Levelled plate that carries a wafer prealigner's lift, lamp, edge reader and connections; 60 a year, cleanroom. Datum, mm: spindle axis and top face; d is depth; from below, y is 90° anticlockwise from x; u,v are x,y turned 45° likewise.
- Ball seats (vee, flat, cone), shanks 9/12/9 mm: (−52,−47),(37,56.5) at d 19.7, (164,−40) at d 72.7.
- Spring rods, M4, d 12.5: (89,−44) 112 N, (80,46) 46 N.
- Lift post, underside, d 6.5: M4 (159,−9),(159,7),(170,−17),(170,−1); 4 mm dowels (158,−17),(158,14). Its 20 N carriage hangs on the axis; crate 15 g.
- On top: yoke, M4 (24,59),(62,±26). In u,v: lamp, M3 (87,−100),(113,−100),(77.5,−25); reader, M4 (99,38),(124,0),(124,−28), 3 mm dowels (108,38),(124,−38).
- Sides, M3: manifold u 137.5, v −100/−60, d 8.5; connectors y −56.5, x 169, d 28.5/58.5 and x 186.5, y −14, d 36.5/62.5.
- The spindle's 62 mm cap rises through the deck, its 90 mm flange, with screw heads, to d 0.3, its housing (x −50 to 47.5, y ±46, but only y −37 to 33 where x is below −35) to d 4.5.
- Holes through the plate: 10 mm for the lamp's lead, (131,−36); 6 mm for the key to the lift's upper stop, (97,0).

One ball seat lies 53 mm lower than the other two, and this gives the deck its shape: a thin plate with a rim, whose side wall deepens toward the low seat. Milled from solid, it would start as about 250 x 180 x 80 mm, or 9.7 kg, mostly turned into chips. At 60 a year it is sand cast in A356, then milled on its lands and chromated.

The plate is 4 mm thick with two ribs under it, and the walls are 6 to 7 mm at the plate; their draft thins them to 4.7 mm at the lowest rim. Lamp, reader and yoke stand on one milled top face, so they share a level.

Over the lift post the plate is 6.5 mm thick and runs into the end wall. The load enters here: in the crate, 20 N x 15 = 300 N at 0.16 m, or 48 N m.

Round the spindle's front the deck steps up into a panel, whose underside is 3 mm above the top face, so the flange can rise beneath it. Behind the step, a 93 mm opening, which its draft narrows to 92.5 mm at the top face, clears the raised flange by about 1.3 mm a side.

The part in CadQuery (millimetres):

```python
"""Deck. The origin is on the spindle's axis, 68.5 mm below the top face, and Z runs down: d = z + 68.5."""

import cadquery as cq
from math import atan2, cos, degrees, radians, sin, sqrt, tan

SENSOR_ANGLE = 45
UP = (0, 0, -1)
DOWN = (0, 0, 1)
PLUS_X = (1, 0, 0)
MINUS_X = (-1, 0, 0)
PLUS_Y = (0, 1, 0)


def polar(r, angle):
    return (r * cos(radians(angle)), r * sin(radians(angle)))


def swung(point, angle):
    """A point or rounded corner, turned about Z; SENSOR_ANGLE takes it from u, v to x, y."""
    x, y = point[:2]
    c, s = cos(radians(angle)), sin(radians(angle))
    return (x * c - y * s, x * s + y * c, *point[2:])


PITCH = {2.5: 0.45, 3: 0.5, 4: 0.7, 5: 0.8, 6: 1}
DRAFT = 1
CAST_BLEND = 2.2
CAST_FILLET = 3
CAST_STOCK = 3
LEAN = tan(radians(DRAFT))
DOWEL_SLOT_PLAY = 0.04  # a dowel's slot is so much wider than the dowel
DOWEL_SLOT_RUN = 1  # and so much longer
DOWEL_SLOT_DEEP = 5
BALLS = [(-52, -47, -45.5), (37, 56.5, -45.5), (164, -40, 7.5)]
BOSS_ABOVE_BALL = 3.3
SEAT_D = 12
SEAT_SHANK_D = 9  # under the heads of vee and cone
SEAT_HOLES = (SEAT_SHANK_D, SEAT_D, SEAT_SHANK_D)
SEAT_DEEP = 5
SPRINGS = [(89, -44), (80, 46)]
SPRING_BOSS = -56
ROD_D = 4
KEY_WAY_D = 6
PANEL_TOP = -76
DECK_PARTING = -71.5
DECK_TOP = -68.5
DECK_UNDER = -64.5
ARM_UNDER = -63.2
DECK_PAD = -62
NEAR_SEAT = BALLS[0][2] - BOSS_ABOVE_BALL
DEEP_SEAT = BALLS[2][2] - BOSS_ABOVE_BALL
FRONT_RIM = -67.5
ARM_RIM = -57
ARM_BACK_RIM = -59.5
RIB_RIM = -51
DECK_ROUND = 0.8
DECK_FILLET = 2.5
DECK_FRONT = -66.5
DECK_SIDE = -59.5
DECK_REAR = 189.5
DECK_EDGE = 61.5
DECK_BACK = 140.5  # the oblique back wall, along u
SIDE_LAND = DECK_SIDE + CAST_STOCK
END_LAND = DECK_REAR - CAST_STOCK
BACK_LAND = DECK_BACK - CAST_STOCK
SIDE_LAND_FROM = -37
INNER_FRONT = DECK_FRONT + 6.5
INNER_SIDE = SIDE_LAND + 6
INNER_REAR = END_LAND - 6
INNER_EDGE = DECK_EDGE - 7
INNER_BACK = BACK_LAND - 7
DECK_NOSE = [(0, DECK_EDGE, 10), (DECK_FRONT, DECK_EDGE, 22), (DECK_FRONT, -35.5, 2), (-54, DECK_SIDE, 1.5)]
DECK_OUTLINE = [(DECK_REAR, DECK_SIDE, 16), (DECK_REAR, DECK_BACK * sqrt(2) - DECK_REAR, 12), swung((DECK_BACK, -53, 3), SENSOR_ANGLE), swung((133, -45, 5), SENSOR_ANGLE), (61.5, 123, 4), *DECK_NOSE]
DECK_ROOM = [(INNER_FRONT, -38.5, 3), (-43.5, -38.5, 8), (-43.5, INNER_SIDE, 3), (152.5, INNER_SIDE, 3), (152.5, -28.5, 11.5), (INNER_REAR, -28.5, 3), (INNER_REAR, INNER_BACK * sqrt(2) - INNER_REAR, 6),
             (INNER_BACK * sqrt(2) - INNER_EDGE, INNER_EDGE, 6), (48, INNER_EDGE, 5), (41, 47.7, 8), (33, 47.7, 8), (26, INNER_EDGE, 5), (INNER_FRONT, INNER_EDGE, 16)]
ARM_ROOM = [(13.5, 66, 2.6), (41, 66, 7), (46, DECK_EDGE, 4), (107, DECK_EDGE, 3), *[swung(p, SENSOR_ANGLE) for p in ((119, 33.5, 3), (95, 33.5, 5), (90, 37.1, 5))]]
PANEL_STEP = [(1, DECK_SIDE - 3), (12.5, DECK_EDGE + 16)]
PANEL_LAP = 7
PANEL_OUTLINE = [(PANEL_STEP[0][0] + CAST_STOCK, DECK_SIDE), (PANEL_STEP[1][1] - DECK_EDGE, PANEL_STEP[1][1]), *DECK_NOSE]
CORNER_RELIEF = ((-64.7, -41.3), 31, 7, -59)
CORNER_RELIEF_DRAFT = 25
SIDE_RIM = [(DECK_FRONT, NEAR_SEAT + CAST_STOCK), (-42, NEAR_SEAT + CAST_STOCK, 3), (-37, NEAR_SEAT - 0.8, 3), (-24, NEAR_SEAT - 0.8, 6), (174, DEEP_SEAT - 0.8, 6), (DECK_REAR, DEEP_SEAT - 0.8)]
NOSE_RIM = [(-45, NEAR_SEAT + CAST_STOCK), (-41, NEAR_SEAT + CAST_STOCK), (2.5, FRONT_RIM, 3), (DECK_EDGE, FRONT_RIM)]
FAR_RIM = [(-34, FRONT_RIM), (-28, FRONT_RIM, 3), (-13, ARM_RIM, 4), (19, ARM_RIM, 2), (21, RIB_RIM, 2), (55, RIB_RIM, 10), (96, ARM_BACK_RIM, 10), (126, ARM_BACK_RIM, 6),
           *SIDE_RIM[-2:]]
ARM_TIP_RIM = [(0, ARM_RIM), (62, ARM_RIM, 6), (70, ARM_BACK_RIM, 6), (122, ARM_BACK_RIM)]
ARM_ROOT = 68
DECK_RIBS = [((84.5, 1.5), 111, 4, 95.7), ((121, -9.2), 75, 4, 0)]  # middle, length, width and angle
DECK_RIB_TOP = -60
SEAT_BOSS_D = 15
SPRING_BOSS_D = 10
SCREW_BOSS_D = 9
BOSS_THREAD = 7.5
ARM_THREAD = 7.1
WALL_THREAD = 6
HOUSING_RELIEF = (-16, 54, -47, 47, 6.2)  # a clearance cut for the raised housing, which need not clean up
RELIEF_ROOF = DECK_UNDER - 0.5
POST_PAD = [(152, -23, 3), (INNER_REAR + 2, -23, 3), (INNER_REAR + 2, 5, 3), (164, 23.5, 3), (152, 23.5, 3)]
CHUCK_OPENING_D = 72
FLANGE_OPENING_D = 93
LOBE_D = 13
LOBE_R = 46
LOBE_ANGLE = 133
POST_FRONT = 140
POST_TOE = 175
POST_LAND = [(*p, 6.2) for p in ((POST_FRONT + 2, -28), (POST_TOE + 3, -28), (POST_TOE + 3, 4), (156, 26), (POST_FRONT + 2, 26))]
POST_SCREWS = [(159, -9), (159, 7), (170, -17), (170, -1)]
POST_DOWELS = [(158, -17), (158, 14)]
POST_DOWEL_D = 4
STOP_X = 97
YOKE_SCREWS = [(24, 59), (62, 26), (62, -26)]  # the first in the far rim, the others in bosses
FOOT_PLATE_SCREWS = [(99, 38), (124, 0), (124, -28)]
SENSOR_DOWELS = [(108, 38), (124, -38)]
SENSOR_DOWEL_D = 3
TUNNEL_SCREWS = [(87, -100), (113, -100), (77.5, -25)]
SOCKET_Z = -25
SOCKET_SCREW_OFFSET = 15
SIDE_SCREW_X = 169
END_SCREWS = [(-14, -32), (-14, -6)]
MANIFOLD_SCREWS = [(-100, -60), (-60, -60)]
LAMP_LEAD_HOLE = (131, -36)
LAMP_LEAD_D = 10


def outline(points):
    """A face through corners (u, v) or (u, v, radius)."""
    face = cq.Face.makeFromWires(cq.Wire.makePolygon([cq.Vector(*p[:2]) for p in points], close=True))
    for p in points:
        if len(p) > 2:
            corner = cq.Vector(*p[:2])
            face = face.fillet2D(p[2], [min(face.Vertices(), key=lambda v: (v.Center() - corner).Length)])
    return face


def grown(face, amount, kind="arc"):
    return cq.Face.makeFromWires(face.outerWire().offset2D(amount, kind)[0])


def rectangle(u0, u1, v0, v1, r=0):
    return [(u, v, r) if r else (u, v) for u, v in ((u0, v0), (u1, v0), (u1, v1), (u0, v1))]


def prism(points, start, end, axis="Z", draft=0):
    """Extrudes an outline along an axis; its corners are (x, y), (x, z) or (y, z). Draft narrows it toward the end."""
    plane, way = {"X": ("YZ", PLUS_X), "Y": ("XZ", PLUS_Y), "Z": ("XY", DOWN)}[axis]
    way = cq.Vector(*way)
    face = points if isinstance(points, cq.Face) else outline(points)
    place = cq.Location(cq.Plane.named(plane, (way * start).toTuple()))
    if draft and end < start:
        wide = face.outerWire()
        narrow = wide.offset2D((end - start) * tan(radians(draft)), "intersection")[0]
        solid = cq.Solid.makeLoft([wide.moved(place), narrow.moved(cq.Location(way * (end - start)) * place)])
    else:
        solid = cq.Solid.extrudeLinear(face.moved(place), way * (end - start), draft)
    return cq.Workplane(obj=solid)


def slot(at, long, wide, angle=0):
    return cq.Face.makeFromWires(cq.Workplane("XY", origin=(*at, 0)).slot2D(long, wide, angle).val())


def dowel_slot(dowels, d, frame_angle):
    """The seat of the second of two dowels: it points at the first, and so sets only the angle."""
    (x0, y0), (x1, y1) = (swung(p, frame_angle) for p in dowels)
    return slot((x1, y1), d + DOWEL_SLOT_RUN, d + DOWEL_SLOT_PLAY, degrees(atan2(y1 - y0, x1 - x0)))


def round_face(at, d):
    return cq.Face.makeFromWires(cq.Wire.makeCircle(d / 2, cq.Vector(*at, 0), cq.Vector(0, 0, 1)))


def bore(at, along, d, depth):
    return cq.Workplane(obj=cq.Solid.makeCylinder(d / 2, depth, cq.Vector(*at), cq.Vector(*along)))


def drill(at, along, d, depth):
    tip = cq.Vector(*at) + cq.Vector(*along) * depth
    return bore(at, along, d, depth).union(cq.Workplane(obj=cq.Solid.makeCone(d / 2, 0, 0.3 * d, tip, cq.Vector(*along))))


def tap(at, along, d, depth):
    """A blind thread, with the tap drill's hole three pitches deeper."""
    return drill(at, along, d - PITCH[d], depth + 3 * PITCH[d]).union(bore(at, along, d, depth))


def cast_room(points, floor, mouth, radius):
    """A cast pocket: the outline is its floor's, and it opens with draft."""
    wide = grown(outline(points), abs(mouth - floor) * LEAN, "intersection")
    return prism(wide, mouth, floor, draft=DRAFT).faces("<Z").edges().fillet(radius)


def cast_pad(points, floor, top):
    """A drafted pad or boss that rises from a floor in a fillet."""
    face = points if isinstance(points, cq.Face) else outline(points)
    root = floor - 0.05
    pad = prism(grown(face, CAST_BLEND + 0.3), root - 1, root).union(prism(face, root, top, draft=DRAFT))
    land = [f for f in pad.faces().vals() if f.innerWires()][0]
    return pad.newObject(land.innerWires()[0].Edges()).fillet(CAST_BLEND)


def cast_boss(at, d, floor, end):
    """A round boss that rises along Z from a floor, with draft and a fillet at its root."""
    root, r = floor - 0.05, d / 2 + abs(end - floor) * LEAN
    toe = r + CAST_BLEND + 0.1
    profile = outline([(0, end), (d / 2, end), (r, root, CAST_BLEND), (toe, root), (toe, root - 1), (0, root - 1)])
    profile = profile.moved(cq.Location(cq.Plane.named("XZ", (*at, 0))))
    return cq.Workplane(obj=cq.Solid.revolve(profile, 360.0, cq.Vector(*at, 0), cq.Vector(*at, 1)))


def round_edges(part, radius, *points):
    """Rounds the runs of edges that pass these points."""
    edges = part.edges().vals()
    return part.newObject([min(edges, key=cq.Vertex.makeVertex(*p).distance) for p in points]).fillet(radius)


def trim(rim, beyond, start, end, axis):
    """What cuts a wall back to its rim, from a height beyond it."""
    return prism([(rim[0][0], beyond), *rim, (rim[-1][0], beyond)], start, end, axis)


def deck_casting():
    """As cast, with stock on the top, the three long walls, the bosses and the post's pad."""
    beyond, middle = DEEP_SEAT + CAST_STOCK, SPRINGS[0][0]
    part = prism(PANEL_OUTLINE, DECK_PARTING, PANEL_TOP, draft=DRAFT).faces("<Z").edges().fillet(DECK_ROUND)
    part = part.union(prism(DECK_OUTLINE, DECK_PARTING, beyond, draft=DRAFT))
    part = round_edges(part, CAST_BLEND, (PANEL_STEP[1][0], 0, DECK_PARTING))
    part = part.cut(cast_room(DECK_ROOM, DECK_PARTING, beyond, DECK_FILLET))
    part = part.cut(cast_room(ARM_ROOM, ARM_UNDER, NEAR_SEAT, CAST_BLEND))
    part = part.cut(trim(SIDE_RIM, beyond, DECK_SIDE, -10, "Y"))
    part = part.cut(trim(NOSE_RIM, beyond, DECK_FRONT, FAR_RIM[0][0], "X"))
    part = part.cut(trim(FAR_RIM, beyond, -10, ARM_ROOT, "Y"))
    part = part.cut(trim(ARM_TIP_RIM, beyond, ARM_ROOT, 2 * ARM_ROOT, "Y"))
    part = round_edges(part, CAST_FILLET, (BALLS[0][0], *NOSE_RIM[1]))
    part = round_edges(part, DECK_ROUND, (DECK_FRONT, 20, FRONT_RIM), (INNER_FRONT, 20, FRONT_RIM), (FAR_RIM[5][0], DECK_EDGE, RIB_RIM))
    # The top plate behind the raised panel, with its ribs and bosses
    plate = prism(grown(outline(DECK_ROOM), 1), DECK_PARTING, DECK_UNDER)
    plate = plate.cut(prism([*[(x - PANEL_LAP, y) for x, y in PANEL_STEP], (DECK_FRONT, DECK_EDGE), (DECK_FRONT, DECK_SIDE)], DECK_PARTING, DECK_UNDER))
    part = part.union(plate)
    part = round_edges(part, DECK_FILLET, (middle, INNER_SIDE, DECK_UNDER))
    part = round_edges(part, CAST_BLEND, (0, 0, DECK_PARTING))
    for rib in DECK_RIBS:
        part = part.union(cast_pad(slot(*rib), DECK_UNDER, DECK_RIB_TOP))
    # the post's pad, coved toward the walls
    post_pad = cast_pad(POST_PAD, DECK_UNDER, DECK_PAD + CAST_STOCK + CAST_BLEND)
    part = part.union(post_pad.cut(cast_room(DECK_ROOM, DECK_PAD + CAST_STOCK, NEAR_SEAT, DECK_FILLET).translate((0.5, 0, 0))))
    for (x, y), wall in zip(SPRINGS, (INNER_SIDE, INNER_EDGE)):
        part = part.union(cast_pad(slot((x, (y + wall) / 2), abs(wall - y) + SPRING_BOSS_D, SPRING_BOSS_D, 90), DECK_UNDER, SPRING_BOSS - 1))
        part = part.union(prism(round_face((x, y), SPRING_BOSS_D - 2), SPRING_BOSS - 1, SPRING_BOSS + CAST_STOCK, draft=DRAFT))
    for p in TUNNEL_SCREWS:
        part = part.union(cast_boss(swung(p, SENSOR_ANGLE), SCREW_BOSS_D, DECK_UNDER, DECK_PAD))
    for p in YOKE_SCREWS[1:]:
        part = part.union(cast_boss(p, SCREW_BOSS_D, DECK_UNDER, DECK_PAD))
    for x, y, z in BALLS[1:]:
        part = part.union(prism(round_face((x, y), SEAT_BOSS_D), z - BOSS_ABOVE_BALL - 2 * CAST_STOCK, z - BOSS_ABOVE_BALL + CAST_STOCK, draft=DRAFT))
    part = round_edges(part, CAST_BLEND, (BALLS[2][0], BALLS[2][1] - SEAT_BOSS_D / 2, DEEP_SEAT - CAST_STOCK))
    part = part.cut(prism(round_face((0, 0), FLANGE_OPENING_D), DECK_PAD, DECK_PARTING, draft=2 * DRAFT))
    part = part.cut(prism(round_face((0, 0), CHUCK_OPENING_D), PANEL_TOP, DECK_PARTING, draft=2 * DRAFT))
    part = part.cut(prism(slot(polar(LOBE_R - LOBE_D / 2, LOBE_ANGLE), 2 * LOBE_D, LOBE_D, LOBE_ANGLE), PANEL_TOP, DECK_PARTING, draft=2 * DRAFT))
    return part.cut(prism(slot(*CORNER_RELIEF), PANEL_TOP, DECK_PARTING, draft=CORNER_RELIEF_DRAFT))


part = deck_casting()
# Machined lands
part = part.cut(prism([*PANEL_STEP, (PANEL_STEP[1][0], DECK_REAR), (DECK_REAR, DECK_REAR), (DECK_REAR, PANEL_STEP[0][1])], DECK_TOP, PANEL_TOP))
for land in (rectangle(SIDE_LAND_FROM, DECK_REAR, DECK_SIDE - 1, SIDE_LAND), rectangle(END_LAND, DECK_REAR + 1, DECK_SIDE, DECK_EDGE),
             [swung(p, SENSOR_ANGLE) for p in rectangle(BACK_LAND, DECK_BACK + 1, -DECK_REAR, 0)]):
    part = part.cut(prism(land, PANEL_TOP, DEEP_SEAT + 1))
part = part.cut(prism(rectangle(DECK_FRONT, SIDE_RIM[3][0], DECK_SIDE, 0), NEAR_SEAT, DEEP_SEAT))
part = part.cut(prism(POST_LAND, DECK_PAD, DECK_PAD + CAST_STOCK))
part = part.cut(prism(rectangle(*HOUSING_RELIEF), RELIEF_ROOF, DECK_PAD))
for (x, y, z), hole in zip(BALLS, SEAT_HOLES):
    part = part.cut(bore((x, y, z - BOSS_ABOVE_BALL), DOWN, SEAT_BOSS_D + 1, CAST_STOCK))
    part = part.cut(bore((x, y, z - BOSS_ABOVE_BALL), UP, hole, SEAT_DEEP))
for p in SPRINGS:
    part = part.cut(bore((*p, SPRING_BOSS), DOWN, SPRING_BOSS_D + 1, CAST_STOCK))
    part = part.cut(tap((*p, SPRING_BOSS), UP, ROD_D, BOSS_THREAD))
part = part.cut(bore((*LAMP_LEAD_HOLE, DECK_TOP), DOWN, LAMP_LEAD_D, DECK_UNDER - DECK_TOP))
part = part.cut(bore((STOP_X, 0, DECK_TOP), DOWN, KEY_WAY_D, DECK_UNDER - DECK_TOP))  # key way to the upper stop
part = part.cut(tap((*YOKE_SCREWS[0], DECK_TOP), DOWN, 4, BOSS_THREAD))
for p in YOKE_SCREWS[1:]:
    part = part.cut(bore((*p, DECK_TOP), DOWN, 4, DECK_PAD - DECK_TOP))
for p in POST_SCREWS:
    part = part.cut(bore((*p, DECK_TOP), DOWN, 4, DECK_PAD - DECK_TOP))
for p in POST_DOWELS:
    part = part.cut(bore((*p, DECK_TOP), DOWN, POST_DOWEL_D, DECK_PAD - DECK_TOP))
for p in TUNNEL_SCREWS:
    part = part.cut(bore((*swung(p, SENSOR_ANGLE), DECK_TOP), DOWN, 3, DECK_RIB_TOP - DECK_TOP))
part = part.cut(tap((*swung(FOOT_PLATE_SCREWS[0], SENSOR_ANGLE), DECK_TOP), DOWN, 4, ARM_THREAD))
for p in FOOT_PLATE_SCREWS[1:]:
    part = part.cut(bore((*swung(p, SENSOR_ANGLE), DECK_TOP), DOWN, 4, ARM_BACK_RIM - DECK_TOP))
part = part.cut(bore((*swung(SENSOR_DOWELS[0], SENSOR_ANGLE), DECK_TOP), DOWN, SENSOR_DOWEL_D, ARM_RIM - DECK_TOP))
part = part.cut(prism(dowel_slot(SENSOR_DOWELS, SENSOR_DOWEL_D, SENSOR_ANGLE), DECK_TOP, DECK_TOP + DOWEL_SLOT_DEEP))
for side in (1, -1):
    part = part.cut(tap((SIDE_SCREW_X, SIDE_LAND, SOCKET_Z + side * SOCKET_SCREW_OFFSET), PLUS_Y, 3, WALL_THREAD))
for p in END_SCREWS:
    part = part.cut(bore((END_LAND, *p), MINUS_X, 3, END_LAND - INNER_REAR))
for p in MANIFOLD_SCREWS:
    part = part.cut(bore(swung((BACK_LAND, *p), SENSOR_ANGLE), swung(MINUS_X, SENSOR_ANGLE), 3, BACK_LAND - INNER_BACK + 2))

result = part
```
